A 260 kg robot arm hangs upside down under a steel box beam, 400 mm wide. This part, welded under the beam, gives the arm a true seat.

Datum: arm's first axis at the seat; x across the beam, y along it.
- The arm's foot is 420 mm square, with M20 × 60 bolts at x ±175, y ±175 that reach 35 mm past the seat.
- Two 12 mm dowels stand 16 mm out of the foot, at (120, −185) and (−120, 185).
- A 350 mm O-ring in the foot seals against the seat.
- Two catch blocks are bolted beside the foot, by M16 screws at x ±50, y ±245.
- A cable clamp takes two M6 screws at x −228, y −119 and −173.
- Pull per arm bolt in an emergency stop: 8.4 kN.
- The beam is too long for the mill.
- 30 a year.

Nobody can reach a nut inside the closed beam, so every fixing is tapped into this plate. The bolts reach 35 mm past the seat. A 40 mm plate with 2 mm milled away leaves 38, and they stop 3 mm short of the beam.

It is S235, flame cut to 490 × 560 mm. The seat, 424 mm wide, is milled before welding because the beam can't go on the mill; welding moves it slightly, so it is scraped flat afterwards. The seat runs right across the plate, so the cutter passes straight through. The strips left standing along both sides carry the catch blocks.

The plate stands 45 mm past the beam on each side, which supports the foot, wider than the beam, and gives the cable clamp a place. Dowel holes are 12.1 mm and 22 deep, so the pins never bottom.

CAD program (build123d, mm):

```python
"""Mounting plate, drawn upside down: the arm's first axis is z, which points down to the arm, and the machined seat is z = 0."""

from collections import namedtuple
from build123d import *

X, Y, Z = Vector(1, 0, 0), Vector(0, 1, 0), Vector(0, 0, 1)
PITCH = {3: 0.5, 4: 0.7, 5: 0.8, 6: 1, 8: 1.25, 10: 1.5, 12: 1.75, 16: 2, 20: 2.5}
Holes = namedtuple("Holes", "face points d depth kind sink", defaults=("drill", None))


def face_at(x, y, z, normal):
    return Plane((x, y, z), Y if abs(normal.X) > 0.9 else X, normal)


def grid(xs, ys):
    return [(x, y) for k, x in enumerate(xs) for y in (ys[::-1] if k % 2 else ys)]


def both(size):
    return -size, size


MOUNT_Z = 2618
CLAMP_FOOT = grid((0,), both(27))
BASE_FLANGE = 27
BASE_BOLT_SQUARE = 350
BASE_BOLTS = Holes(face_at(0, 0, BASE_FLANGE, Z), grid(both(BASE_BOLT_SQUARE / 2), both(BASE_BOLT_SQUARE / 2)), 22, BASE_FLANGE, sink=(40, 2))
BASE_DOWELS = Holes(face_at(0, 0, 0, -Z), [(120, 185), (-120, -185)], 12, 16, "ream")
BEAM_Z = 2656
MOUNT_PLATE = (560, 490, 40)
MOUNT_SEAT = (424, MOUNT_Z - BEAM_Z + MOUNT_PLATE[2])  # width, depth
KEEPER_X, KEEPER_SCREWS = 245, both(50)
MOUNT_BOLTS = Holes(Plane.XY.offset(MOUNT_SEAT[1]), BASE_BOLTS.points, 20, MOUNT_PLATE[2], "tap through")
MOUNT_CLAMP = Holes(face_at(-228, -146, 0, Z), CLAMP_FOOT, 6, 12, "tap")
MOUNT_KEEPERS = Holes(Plane.XY.offset(MOUNT_SEAT[1]), grid(KEEPER_SCREWS, both(KEEPER_X)), 16, MOUNT_PLATE[2], "tap through")
MOUNT_DOWELS = Holes(Plane.XY, [(x, -y) for x, y in BASE_DOWELS.points], 12.1, 22)


def block(xs, ys, zs, r=0):
    box = Solid.make_box(xs[1] - xs[0], ys[1] - ys[0], zs[1] - zs[0], Plane((xs[0], ys[0], zs[0])))
    return box.fillet(r, box.edges()) if r else box


def rod(face, d, long):
    """A cylinder that stands on the face, or runs into it if long is negative."""
    return Solid.make_cylinder(d / 2, abs(long), face.offset(min(long, 0)))


def spots(holes):
    return [Plane(holes.face.from_local_coords(point), holes.face.x_dir, holes.face.z_dir) for point in holes.points]


def cut(*tools):
    add(list(tools), mode=Mode.SUBTRACT)


def pilot_hole(holes):
    """Diameter and depth of the drill that goes before a tap or reamer."""
    if holes.kind == "ream":
        return holes.d - 0.2, holes.depth + 1
    return round(holes.d - PITCH[holes.d] + 0.01, 1), holes.depth + 2 * PITCH[holes.d] * (holes.kind == "tap")


def drill(*patterns):
    tools = []
    for holes in patterns:
        steps = [(holes.d, holes.depth)] + [holes.sink] * bool(holes.sink)
        steps += [pilot_hole(holes)] if holes.kind in ("tap", "ream") else []
        tools += [rod(spot, d, -depth) for spot in spots(holes) for d, depth in steps]
    cut(*tools)


def plate(size, holes=(), d=0, corner=3):
    with BuildPart() as part:
        with BuildSketch():
            RectangleRounded(*size[:2], corner)
            if holes:
                with Locations(*holes):
                    Circle(d / 2, mode=Mode.SUBTRACT)
        extrude(amount=size[2])
    return part.part


def mounting_blank():
    return Pos(0, 0, MOUNT_SEAT[1] - MOUNT_PLATE[2]) * plate((MOUNT_PLATE[1], MOUNT_PLATE[0], MOUNT_PLATE[2]), corner=20)


wide, deep = MOUNT_SEAT
with BuildPart() as part:
    add(mounting_blank())
    cut(block(both(300), both(wide / 2), (0, deep)))
    drill(MOUNT_BOLTS, MOUNT_DOWELS, MOUNT_KEEPERS, MOUNT_CLAMP)

result = part.part
```
